Design the short shaft that carries the undriven end of a blender's agitator. Sizes are in mm, outward from the face where it is bolted to the main shaft.

A flange with a 100 bore is welded on from 0 to 28. The main shaft's flange has a 90 bore, free for 8 beyond the face, which must centre the stub. The end wall, from 40.5 to 50.5, has a 104 hole; the stub is pushed out through it from inside the trough. Packing rings of 100 bore rub on it between 56 and 111. The bearing's 100 sleeve grips it from 194.5 to 362.5, centred at 278.5. Seal and bearing slide on from the outer end. A guard stands at 385.

The bearing carries half of a 600 kg agitator, 2.94 kN, at 31 rpm. No torque passes here. The seal keeps salt powder in. Thirty a year.

Flange, packing and bearing all fit 100 mm, so the stub keeps one diameter from the joint outward. Everything then slides on from the outer end, and the stub itself passes the wall's 104 mm hole. It is turned from 304 between centres. Journal and pilot are ground, for the packing to rub on and for the fits.

The journal is 99.96 mm, a slip fit. It ends at 375.5 mm, 13 mm past the bearing's sleeve and about 10 mm short of the guard.

An 89.96 mm pilot reaches 5 mm into the main shaft's flange and centres the joint with 0.04 mm of play. The shoulder behind it is set back 1 mm, so the flanges' faces meet first. The ends have 1.5 mm chamfers as lead-ins.

Bending is greatest just outside the flange, 250 mm from the bearing: 2,940 × 250 / 98,000 mm³ = 7.5 MPa. That is little, even though it reverses at every turn.

The part in build123d (millimetres):

```python
"""Idle stub."""

from math import radians, tan
from build123d import *

UP = (Align.CENTER, Align.CENTER, Align.MIN)
CUT = Mode.SUBTRACT
PLATE = 10  # the end wall's thickness
TROUGH_L = 2743
INNER_Y = TROUGH_L / 2
FACE_Y = INNER_Y + PLATE
JOURNAL = 100
PILOT_D = 90
PILOT_L = 5
JOINT_Y = 1331  # where the flanges meet
STUB_SET_BACK = 1  # the shoulder behind the pilot stays clear of the shaft's flange
SLIP = 0.04
LEAD_IN = 1.5
CENTRE_D = 8  # centre holes, 60 degrees
IDLE_END = FACE_Y + 325


def on(at, z, x=None):
    """A place whose z axis points along z."""
    return Plane(at, x_dir=x, z_dir=z).location


Z = Vector(0, 0, 1)
steps = [(JOURNAL, IDLE_END)]

with BuildPart() as p:
    start = -PILOT_L
    for d, end in [(PILOT_D, JOINT_Y + STUB_SET_BACK), *steps]:
        with Locations((0, 0, start)):
            Cylinder((d - SLIP) / 2, end - JOINT_Y - start, align=UP)
        start = end - JOINT_Y
    rims = p.edges().filter_by(GeomType.CIRCLE).group_by(Axis.Z)
    chamfer([rims[0][0], *[level.sort_by(SortBy.RADIUS)[-1] for level in rims[1:]]], LEAD_IN)
    with Locations(on((0, 0, -PILOT_L), Z), on((0, 0, start), -Z)):
        Cone(CENTRE_D / 2, 0, CENTRE_D / 2 / tan(radians(30)), align=UP, mode=CUT)

result = p.part
```
